At the tail of a quadcopter, the battery connector and the video aerial need one firm holder that can be reached from behind.

- Two 6 mm posts, 36 mm apart, join the body's plates there. The plates are 32 mm apart, and the holder goes onto the posts before the upper plate does.
- Battery connector: 10.5 mm wide, 24 mm long, 21 mm high. Two leads, 6.5 mm thick, leave its front one above the other.
- Crews push and pull the plug with up to 80 N, many times a day.
- Aerial jack: 6.35 mm thread, 8 mm hexagon inside, nut outside, for a wall of 3 mm. It must not turn as the aerial is screwed on.
- It may not rattle, nor screen the aerial.
- Yearly need: 10,000.

The aerial rules out metal, and the pockets and sleeves suit a mould, so it is PA6-GF30. Two sleeves, 30.5 mm high, slide over the posts and leave 1.5 mm each for a squeezed O-ring against rattle. Between them stands a block 28 mm wide and 29 mm high.

The connector drops into a pocket that is open above and behind, and is bonded there. Plugging in pushes it against the front wall, so only pulling loads the adhesive. Two sides of about 20 x 18 mm give over 700 mm2, so 80 N is about 0.1 MPa. A slot 7.5 mm wide lets both leads out forward, and the wired connector goes in from above.

The jack sits low beside the pocket, in a 3 mm rear wall. A channel in front of that wall holds its hexagon, so it can't turn. This channel and a chamber under the connector also core the block, so no thick lump of nylon sinks. One slide forms the jack's hole.

The model, in CadQuery:

```python
"""Tail mount. It stands on the lower plate's top, at z = 0; +y points to the rear, and the posts stand at y = 199.

The heights in XT90_AT and SMA_AT count from the lower plate's underside, 3 mm (PLATE) further down.
"""

from math import radians, tan
import cadquery as cq

PLATE = 3
BAY = 32
POCKET_PLAY = 0.3
DRAFT = 1
RIB_DRAFT = 0.5
SHUT_OFF = 3
TAIL_POST = (18, 199)
STANDOFF_D = 6
MOUNT_GAP = 1.5
SLEEVE_H = BAY - MOUNT_GAP
SLEEVE_BORE = STANDOFF_D + 0.4
TAIL_SLEEVE = 11
MOUNT_WALL = 2.2
TAIL_BLOCK = (28, 191, 215, 29)  # width, from, to, height
XT90 = (10.5, 24, 21)
XT90_AT = (-5.5, 207, 24.3)
XT90_LEADS = 7.5
SMA_AT, SMA_D, SMA_FLATS, SMA_WALL, STUB = (7, 9.5), 6.35, 8, 3, (10, 19)  # SMA jack and aerial
SIDES = (-1, 1)


def oblong(x0, x1, y0, y1, r):
    return (
        cq.Sketch()
        .push([((x0 + x1) / 2, (y0 + y1) / 2)])
        .rect(x1 - x0, y1 - y0)
        .reset()
        .vertices()
        .fillet(r)
        .reset()
    )


def lean(height, angle=DRAFT):
    return height * tan(radians(angle))


def drafted(sketch, start, end, angle=DRAFT):
    """A prism from one height to another, which narrows by its draft on the way."""
    return cq.Workplane("XY", origin=(0, 0, start)).placeSketch(sketch).extrude(end - start, taper=angle)


def sleeve_bores(posts):
    """They widen downward, which leads them over the standoffs."""
    return (
        cq.Workplane("XY")
        .pushPoints(posts)
        .circle(SLEEVE_BORE / 2 + lean(SLEEVE_H, RIB_DRAFT))
        .extrude(SLEEVE_H, taper=RIB_DRAFT)
    )


def tail_front():
    """What lies before the tail mount's sloping front."""
    w, y0, _, h = TAIL_BLOCK
    return (
        cq.Workplane("YZ")
        .polyline([(y0 - h, 0), (y0, 0), (y0 + lean(BAY, SHUT_OFF), BAY), (y0 - h, BAY)])
        .close()
        .extrude(w, both=True)
    )


def jack_seat():
    """The nut's flat seat on the tail mount's rear wall, and the hole for the aerial's jack."""
    at = (SMA_AT[0], TAIL_BLOCK[2] - POCKET_PLAY, SMA_AT[1] - PLATE)
    seat = cq.Workplane("XZ", origin=at).circle(STUB[0] / 2).extrude(-BAY)
    hole = cq.Workplane("XZ", origin=at).circle((SMA_D + POCKET_PLAY) / 2).extrude(SMA_WALL + 1)
    return seat.union(hole)


def channel(x, half, closed, mouth, start, end):
    """A drafted slot along y, with a rounded floor and one closed end."""
    middle = (closed + mouth) / 2
    return (
        cq.Workplane("XY", origin=(x, middle, start))
        .rect(2 * half, abs(mouth - closed))
        .extrude(end - start, taper=RIB_DRAFT)
        .faces(cq.selectors.NearestToPointSelector((x, middle, end)))
        .edges("|Y")
        .fillet(MOUNT_WALL / 2)
        .faces(cq.selectors.NearestToPointSelector((x, closed, (start + end) / 2)))
        .edges()
        .filter(lambda e: abs(e.Center().z - start) > 1)
        .fillet(0.5)
    )


w, y0, y1, h = TAIL_BLOCK
x, y, z = XT90_AT
floor, pocket = z - XT90[2] / 2 - PLATE, (XT90[0] + POCKET_PLAY) / 2
front, flare = y - XT90[1] / 2, lean(h - floor, RIB_DRAFT)
posts = [(side * TAIL_POST[0], TAIL_POST[1]) for side in SIDES]

plan = (
    oblong(-w / 2, w / 2, y0, y1, 1)
    .push(posts)
    .circle(TAIL_SLEEVE / 2 + lean(SLEEVE_H / 2, RIB_DRAFT))
    .reset()
    .clean()
    .vertices(
        cq.selectors.BoxSelector(
            (-w / 2 - 1, TAIL_POST[1] - TAIL_SLEEVE / 2, -1),
            (w / 2 + 1, TAIL_POST[1] + TAIL_SLEEVE / 2, 1),
        )
    )
    .fillet(1.5)
    .reset()
)

# the tail mount is cored under the plug, and beside it, where the walls hold the jack's flats
under = (
    drafted(
        oblong(x - pocket, x + pocket, y0 + MOUNT_WALL + 0.5, y1 - MOUNT_WALL, 1.5),
        0,
        floor - MOUNT_WALL,
        RIB_DRAFT,
    )
    .faces(">Z")
    .edges()
    .fillet(MOUNT_WALL / 2)
)
way = (SMA_FLATS + POCKET_PLAY) / 2 + lean(SMA_AT[1], RIB_DRAFT)
rear = y1 - POCKET_PLAY - SMA_WALL + lean(SMA_AT[1] - PLATE + way, RIB_DRAFT)
beside = channel(SMA_AT[0], way, rear, y0 - h, 0, h - MOUNT_WALL)

between = oblong(TAIL_SLEEVE / 2 - TAIL_POST[0], TAIL_POST[0] - TAIL_SLEEVE / 2, y0 - h, y1 + h, 1)
leads = oblong(x - XT90_LEADS / 2 - flare, x + XT90_LEADS / 2 + flare, y0 - h, y, 1)

result = (
    drafted(plan, 0, SLEEVE_H, RIB_DRAFT)
    .cut(drafted(between, SLEEVE_H, h))
    .cut(tail_front())
    .cut(sleeve_bores(posts))
    # the plug is bonded into its pocket, against the front wall; its leads pass through a slot
    .cut(channel(x, pocket + flare, front - flare, y1 + h, h, floor))
    .cut(drafted(leads, h, floor, RIB_DRAFT))
    .cut(under)
    .cut(beside)
    .cut(jack_seat())
)
```
